Eight of these hold the two end caps of an air cylinder to its barrel, and each also offers the user an M8 mounting thread, usable to 16 mm below the cap's face. From that face, the cap has a 14 mm hole 34 mm deep, then an 8.5 mm hole to the barrel at 40 mm, where an M8 thread in aluminium runs on for 22 mm; the tightening key and the user's own bolt both come in through the 14 mm hole. Air puts up to 935 N on each, on top of about 8.1 kN of preload, and 160,000 are needed a year.

The screw has to be a fastener at one end and a nut at the other. At 160,000 a year it is cold headed with its socket from 23MnB4, thread rolled, then drilled and tapped, hardened to class 8.8 and zinc plated.

The head is 12 mm across and 33.5 mm long, so it ends 0.5 mm below the cap's face and never holds a bracket off it. The 24 mm shank crosses 6 mm of cap and enters the barrel by 18 mm. Preload puts 8,100 / 36.6 = 221 MPa in the thread, well below the class's 640 MPa.

The socket is 8.1 mm across flats, wider than the M8 thread behind it, so the user's bolt passes through. Its twelve points let an 8 mm hexagon key engage every 30°. The socket is 4.5 mm deep, and the thread runs on to 19.5 mm below the cap's face. Round the thread, 2 mm of wall gives 63 mm², more than the shank has.

The part in CadQuery (millimetres):

```python
"""Collar screw; z = 0 under the head, 34 mm below the cap's face, with +z toward that face."""

import cadquery as cq

LEAD = 0.5  # radius on the head's outer edge
HEAD_BORE_DEPTH = 34
SCREW_D = 8
SCREW_CORE_D = 6.8
HEAD_D = 12
HEAD_L, SHANK_L = HEAD_BORE_DEPTH - 0.5, 24
SOCKET_AF = 8.1  # twelve points, for an 8 mm hexagon key to ISO 2936; sized as the socket of ISO 4762
SOCKET_DEPTH, MOUNT_THREAD_L, MOUNT_HOLE_L = 4.5, 19, 22


def socket():
    hexagon = (
        cq.Workplane("XY", origin=(0, 0, HEAD_L))
        .polygon(6, SOCKET_AF, circumscribed=True)
        .extrude(-SOCKET_DEPTH)
    )
    return hexagon.union(hexagon.rotate((0, 0, 0), (0, 0, 1), 30))


screw = (
    cq.Workplane("XY")
    .circle(HEAD_D / 2)
    .extrude(HEAD_L)
    .faces(">Z")
    .edges()
    .fillet(LEAD)
    .faces("<Z")
    .workplane()
    .circle(SCREW_D / 2)
    .extrude(SHANK_L)
    .faces("<Z")
    .edges()
    .chamfer(0.8)
    .cut(socket())
)
screw = screw.faces(">Z").workplane(origin=(0, 0, HEAD_L)).hole(SCREW_D, MOUNT_THREAD_L)
screw = screw.faces(">Z").workplane(origin=(0, 0, HEAD_L)).hole(SCREW_CORE_D, MOUNT_HOLE_L)

result = screw
```
